- Needed: the fixed front part of a delivery robot's roof, ahead of an opening lid. 50 a year.
- Datum: centre plane (x), middle axle (y forward), top face of the body's rim (z = 0).
- Lid: its front edge runs through (0, 267), (±100, 264), (±185, 253), (±229, 231) and (±257, 204). It is 56 mm high in the middle and falls to the rim at the sides. The surfaces must run on. Between x = ±47.5 the lid is notched for a lidar's cradle, which reaches forward over this roof, 0.3 mm clear of it.
- Along that edge comes a soft safety strip, with a nose 4 mm deep and 3 mm thick, after a 2 mm gap.
- Rim: ends at y = 314. The display window in front of it, level with its top, ends at y = 321. M5 screws come up through it at x = ±78, y = 296.
- Camera lenses below reach y = 347 and should stay out of the rain.
- A satellite antenna, 28 mm across and 10 mm high, stands on the rim at (106, 272) and must receive through the roof.
- Sun, rain, hands leaning on it.

The antenna rules out metal, and fifty a year rule out a large injection mould. So this is a thermoformed shell of 3 mm ASA, trimmed on a router and painted.

Its rear edge follows the lid's at 6 mm: 2 mm of gap and 4 mm for the strip's nose. The sheet is as thick as that nose, so the strip becomes the visible edge and the surface runs on into the lid.

The front reaches y = 361, which is 14 mm beyond the lenses and sheds rain ahead of them. The crown stiffens the sheet where hands lean, but not enough at the front corners, which stand on two feet. It rolls over a 6 mm radius into a short lip that leans out by 10°, so the shell lifts straight off its form. The lip ends 3 mm above the rim.

The sheet itself has no holes. The two screws end in a block bonded under the crown, so nothing pierces the weather side.

That block reaches only to x = ±90. With nothing to carry the sheet outside it, a hand's 100 N at x = 190 would put 10,000 N mm on the section beside the block, a shallow arch that leans 28° and has about 1260 mm⁴ about its weak axis: 10,000 × cos 28° × 8.6 / 1260 = 60 MPa, and ASA yields at about 45 MPa. So a foot of ASA, 20 x 15 mm, is bonded under each side at x = ±190, y = 277, and stands loose on the rim. Between block and foot, 100 N then bends the sheet with 100 × 100 / 4 = 2500 N mm at most, which is 15 MPa. Outside the foot, at x = 230, it is 100 × 40 = 4000 N mm, or 24 MPa on a section much like the first. The feet are bonded with the roof set on its rim, so that both touch it.

The part in CadQuery (millimetres):

```python
"""Front roof. Here z counts from the floor: the rim's top face, the brief's z = 0, lies at z = 652."""

import math
import cadquery as cq

SIDE_R, END_R = 3200, 1000
WALL = 3  # thickness of the sheet
ROOF_PLAN = (265, 363, -366, 114)
ROOF_Z, ROOF_LIP = 655, 6
ROOF_ROWS = ((5, 664), (22, 675.5), (48, 690), (80, 703), (115, 713.5), (155, 721.5), (200, 726.5), (245, 729), (285, 730.2), (320, 730.6))  # in from the ends, z
LID_SEAM = ((0, 269, 0), (100, 266, 4), (185, 255, 14), (230, 233, 38), (258, 205, 48), (280, 180, 48))  # x, y, how far it has turned back
STRIP_NOSE = 4
DARK_TOP = 652  # the rim's top face
FOOT_X, FOOT_Y = (180, 200), (269.5, 284.5)  # the right foot, which stands on it; the left one is its twin


def sin(degrees):
    return math.sin(math.radians(degrees))


def cos(degrees):
    return math.cos(math.radians(degrees))


def steps(first, last, count):
    return [first + (last - first) * k / (count - 1) for k in range(count)]


def plan_arcs(size, inset=0.0):
    """The right half of a plan, from front to rear, as five arcs (centre, radius, first angle, last angle)."""
    half, front, rear, corner = size
    side, ends = cq.Vector(half - SIDE_R, 0, 0), []
    for end, way in ((cq.Vector(0, front - END_R, 0), 1), (cq.Vector(0, rear + END_R, 0), -1)):
        a, b, line = SIDE_R - corner, END_R - corner, end - side
        foot = (a * a - b * b + line.Length**2) / (2 * line.Length)
        centre = side + line.normalized() * foot + cq.Vector(-line.y, line.x, 0).normalized() * (way * math.sqrt(a * a - foot * foot))
        ends.append((end, centre, *(math.degrees(math.atan2(v.y, v.x)) for v in (centre - end, centre - side))))
    (nose, front_corner, a, b), (tail, rear_corner, d, c) = ends
    arcs = (nose, END_R, 90, a), (front_corner, corner, a, b), (side, SIDE_R, b, c), (rear_corner, corner, c, d), (tail, END_R, d, -90)
    return [(centre, radius - inset, first, last) for centre, radius, first, last in arcs]


def plan(size, z, inset=0.0):
    """A plan's outline at a height."""
    right = [[c + cq.Vector(r * cos(t), r * sin(t), z) for t in steps(a, b, 3)] for c, r, a, b in plan_arcs(size, inset)]
    left = [[cq.Vector(-p.x, p.y, z) for p in arc[::-1]] for arc in right[::-1]]
    arcs = [(left[4][0], right[0][0], right[0][2]), *right[1:4], (right[4][0], right[4][2], left[0][2]), *left[1:4]]
    return cq.Wire.assembleEdges([cq.Edge.makeThreePointArc(*arc) for arc in arcs])


def lofted(*bands):
    """One solid of several lofts, each starting where the one before ends."""
    sides = [face for band in bands for face in cq.Solid.makeLoft(band).Faces() if face.geomType() != "PLANE"]
    ends = [cq.Face.makeFromWires(wire) for wire in (bands[0][0], bands[-1][-1])]
    return cq.Solid.makeSolid(cq.Shell.makeShell([ends[0], *sides, ends[1]])).fix()


def roof_body(inset=0.0):
    """The crowned roof: a short lip, a round edge and the dome, which rises faster at the sides than at the ends."""
    half, front, rear, corner = ROOF_PLAN
    dome = []
    for k, (d, z) in enumerate(ROOF_ROWS):
        before, after = ROOF_ROWS[max(k - 1, 0)], ROOF_ROWS[min(k + 1, len(ROOF_ROWS) - 1)]
        slope = math.degrees(math.atan2(after[1] - before[1], after[0] - before[0]))
        side = ROOF_ROWS[0][0] + 0.76 * (d - ROOF_ROWS[0][0])
        size = (half - side, front - d, rear + d, (corner - ROOF_ROWS[0][0]) * (half - side) / (half - ROOF_ROWS[0][0]))
        dome.append(plan(size, z - inset * cos(slope), inset * sin(slope)))
        if k == 0:
            centre = (z - ROOF_LIP * cos(slope), d + ROOF_LIP * sin(slope))
            edge = [(centre[0] + (ROOF_LIP - inset) * cos(a), centre[1] - (ROOF_LIP - inset) * sin(a)) for a in steps(80, slope, 4)[:-1]]
    lip = [(edge[0][0] - 12 * sin(80), edge[0][1] - 12 * cos(80)), edge[0]]
    body = lofted([plan(ROOF_PLAN, *row) for row in lip], [*(plan(ROOF_PLAN, *row) for row in edge), dome[0]], dome)
    return cq.Workplane(obj=body)


def roof_front_part(shift):
    """All that lies ahead of the lid's seam."""
    half = [(x + shift * sin(turn), y + shift * cos(turn)) for x, y, turn in LID_SEAM]
    return (
        cq.Workplane("XY", origin=(0, 0, 600))
        .spline([*[(-x, y) for x, y in half[:0:-1]], *half])
        .lineTo(half[-1][0], 400)
        .lineTo(-half[-1][0], 400)
        .close()
        .extrude(200)
    )


def roof_shell():
    above = cq.Workplane("XY", origin=(0, 0, ROOF_Z)).rect(600, 800).extrude(800 - ROOF_Z)
    return roof_body().intersect(above).cut(roof_body(WALL))


foot_x, foot_y = sum(FOOT_X) / 2, sum(FOOT_Y) / 2
feet = (
    cq.Workplane("XY", origin=(0, 0, DARK_TOP))
    .pushPoints([(foot_x, foot_y), (-foot_x, foot_y)])
    .rect(FOOT_X[1] - FOOT_X[0], FOOT_Y[1] - FOOT_Y[0])
    .extrude(720 - DARK_TOP)
    .intersect(roof_body(WALL / 2))  # they end inside the sheet, so that the bonded part is one solid
)

roof = roof_shell().intersect(roof_front_part(STRIP_NOSE)).union(feet)

result = roof
```
